A small grip on the side of a machine head, turned between finger and thumb, pulls a cable that unlocks the head's height. Datum: the turning axis on the side plate's face; x right, y up, z outward, in mm.

- Turns on a fixed sleeve, 8 outside and 25 long, closed by a washer.
- Behind the grip stands a fixed cup, 24 × 27 outside and 12 deep, with a floor of 2. Inside it, room ends 11.9 below the axis, and a solid corner fills x below −6.4 where y is below −3.
- The wire, 1.2 thick, leaves toward −x at z = 7, y = −7.7. It ends in a cross barrel, 4 in diameter and 6 long, which must swivel.
- Draw 7 of wire against 15 N.
- The user should see at a glance when it is at rest.
- Indoors; ten a year.

Grip and crank belong in one piece, and the crank needs a fork inside it, so the lever is printed solid in PETG, face down with support in the fork.

The crank's radius is 8.2 mm. With its eye of 3.3 mm radius it reaches 11.5 mm, just inside the cup. It starts 20° before the lowest point, so 51° of turn draws the full 7 mm while the wire stays nearly in line. The torque is 15 × 8.2 = 123 N mm, about 5 N at each end of the 27 mm grip.

A 2.2 mm slot lets the wire run straight to its barrel at every angle. The barrel drops into a 4.3 mm hole from behind and is free to turn. The bore is 8.3 mm for the sleeve, and 0.3 mm of play at cup and washer keeps the lever loose. A notch in the grip's top edge stands upright at rest.

The part in FreeCAD (millimetres):

```python
"""Thumb lever. Crank and grip, with 0.3 of play to the housing and to the washer; the side plate is z = 0."""

import math
import FreeCAD as App
import Part
from FreeCAD import Vector

LIMITER = {4: (6, 4.3), 5: (8, 5.3)}  # outside and bore of the metal sleeves that take a screw's preload through plastic
LOCK_PLAY = 0.3
WIRE_HOLE = 2.2
BARREL_D = 4
BARREL_L = 6
THUMB_W, THUMB_H, THUMB_T, THUMB_NOTCH = 24, 27, 25, (8, 4)
THUMB_BASE = 12
THUMB_FLOOR = 2
THUMB_HUB, THUMB_R, THUMB_LEAD, THUMB_EYE, THUMB_WIRE_Z = 12, 8.2, 20, 6.6, 7  # the crank that draws the wire


def polar(centre, radius, angle):
    return centre[0] + radius * math.cos(math.radians(angle)), centre[1] + radius * math.sin(math.radians(angle))


def belted(circles):
    """The outline that runs anticlockwise round (x, y, radius)."""
    outs = []
    for (x0, y0, r0), (x1, y1, r1) in zip(circles, circles[1:] + circles[:1]):
        outs.append(math.degrees(math.atan2(y1 - y0, x1 - x0) - math.acos((r0 - r1) / math.hypot(x1 - x0, y1 - y0))))
    edges = []
    for i, out in enumerate(outs):
        x0, y0, r0 = circles[i]
        x1, y1, r1 = circles[(i + 1) % len(circles)]
        onward = out + (outs[(i + 1) % len(outs)] - out) % 360
        start = Vector(*polar((x0, y0), r0, out), 0)
        end, middle, leave = [Vector(*polar((x1, y1), r1, a), 0) for a in (out, (out + onward) / 2, onward)]
        edges.append(Part.LineSegment(start, end).toShape())
        edges.append(Part.Arc(end, middle, leave).toShape())
    return Part.Face(Part.Wire(edges))


def rounded_box(width, height, thickness, radius, centre):
    """A box with rounded upright edges, centred in x and y on the point at its base."""
    box = Part.makeBox(width, height, thickness, centre - Vector(width / 2, height / 2, 0))
    return box.makeFillet(radius, [e for e in box.Edges if e.BoundBox.ZLength > thickness / 2])


THUMB_CRANK = polar((0, 0), THUMB_R, 270 - THUMB_LEAD)

crank = belted([(0, 0, THUMB_HUB / 2), (*THUMB_CRANK, THUMB_EYE / 2)])
crank.translate(Vector(0, 0, THUMB_FLOOR + LOCK_PLAY))
crank = crank.extrude(Vector(0, 0, THUMB_BASE - THUMB_FLOOR))

grip_z = THUMB_BASE + LOCK_PLAY
grip_t = THUMB_T - THUMB_BASE - 2 * LOCK_PLAY
grip = rounded_box(THUMB_W, THUMB_H, grip_t, 4, Vector(0, 0, grip_z))
# the notch stands upright while the lever is at rest
notch = rounded_box(THUMB_NOTCH[0], 2 * THUMB_NOTCH[1], grip_t + 2, 1, Vector(0, THUMB_H / 2, grip_z - 1))
lever = crank.fuse(grip.cut(notch)).removeSplitter()

# the crank is forked, and the wire runs straight to its barrel at every angle
fork = Part.makeCylinder(THUMB_R, WIRE_HOLE, Vector(*THUMB_CRANK, THUMB_WIRE_Z - WIRE_HOLE / 2))
fork = fork.cut(Part.makeCylinder(THUMB_HUB / 2 + 0.1, THUMB_T))
lever = lever.cut(fork)

barrel_top = THUMB_WIRE_Z + BARREL_L / 2
lever = lever.cut(Part.makeCylinder((BARREL_D + LOCK_PLAY) / 2, THUMB_BASE, Vector(*THUMB_CRANK, barrel_top - THUMB_BASE)))
lever = lever.cut(Part.makeCylinder((LIMITER[5][0] + LOCK_PLAY) / 2, THUMB_T))

result = lever.removeSplitter()
Part.show(result)
```
